- Fixed handle stub on the arm of a tube bender; a loose extension tube slips over it. Datum: the arm's end face, outward positive.
- Arm: bore 27 H7, 28.5 mm deep. An M6 set screw enters from the side at −14.25. The joint must never turn or creep out.
- Adjusting screw: 16 mm in diameter, on the same axis. Its tail comes through the arm and reaches as far as +51.5.
- Extension: bore 25 mm. It must overlap by 70 mm or more and stop at a definite place.
- Room: the stub may end at +213 at most.
- Load: 588 N sideways at +392, through the extension.
- Handled daily with oily hands. 3,000 a year.

At the arm's face the hand's pull makes 588 N x 392 mm = 230 N m. The piece also has to be hollow there for the screw's tail. With a 27 mm seat and a 17 mm bore the stress is 142 MPa, which C45 takes without heat treatment. I turn it from bar, drill it and grind the seat.

The seat is 27.065 mm, a press fit that goes to the bore's floor. A groove 7 mm wide and 1 mm deep lies halfway along, where the seat bears least, and takes the set screw at any angle. A 4 mm cone leads from the seat to the 28 mm body, so there is no sharp shoulder where the moment is highest.

The bore ends 54.5 mm outside the arm, 3 mm past the screw's reach. At 82 mm a cone steps the body down to 24 mm. The extension's mouth stops on that cone and overlaps the rest by 76 mm, up to the end at 164 mm. The surface is blackened.

CAD program (CadQuery, mm):

```python
"""Shank."""

import cadquery as cq

CHAMFER = 0.8
SHANK_PRESS = 0.065
SET_SEAT_W = 7
SET_SEAT_DEPTH = 1
BARREL_START = 198
BARREL_END = 237
SLEEVE_L = 10
SHANK_D, SHANK_L, SHANK_STEP, SHANK_TAPER, SHANK_TIP_D = 28, 164, 82, 8, 24
SHANK_SEAT_D, SHANK_SEAT_L, SHANK_BLEND = 27, BARREL_END - BARREL_START - SLEEVE_L - 0.5, 4  # pressed to the floor of its bore
SHANK_BORE, SHANK_BORE_L, SHANK_SET_AT = 17, 83, SHANK_SEAT_L / 2

seat, thick, thin, bore = (d / 2 for d in (SHANK_SEAT_D + SHANK_PRESS, SHANK_D, SHANK_TIP_D, SHANK_BORE))
shank = (
    cq.Workplane("XZ")
    .polyline([
        (0, -SHANK_SEAT_L), (seat - 0.3, -SHANK_SEAT_L), (seat, 1 - SHANK_SEAT_L), (seat, 0), (thick, SHANK_BLEND), (thick, SHANK_STEP),
        (thin, SHANK_STEP + SHANK_TAPER), (thin, SHANK_L - CHAMFER), (thin - CHAMFER, SHANK_L), (0, SHANK_L),
    ])
    .close()
    .revolve(360, (0, 0), (0, 1))
)

# groove for the set screw, midway, where the seat bears least
groove = (
    cq.Workplane("XY", origin=(0, 0, -SHANK_SET_AT - SET_SEAT_W / 2))
    .circle(thick)
    .circle(SHANK_SEAT_D / 2 - SET_SEAT_DEPTH)
    .extrude(SET_SEAT_W)
)
shank = shank.cut(groove)

# room for the screw's tail
shank = shank.cut(cq.Workplane("XY", origin=(0, 0, -SHANK_SEAT_L)).circle(bore).extrude(SHANK_BORE_L))

result = shank
```
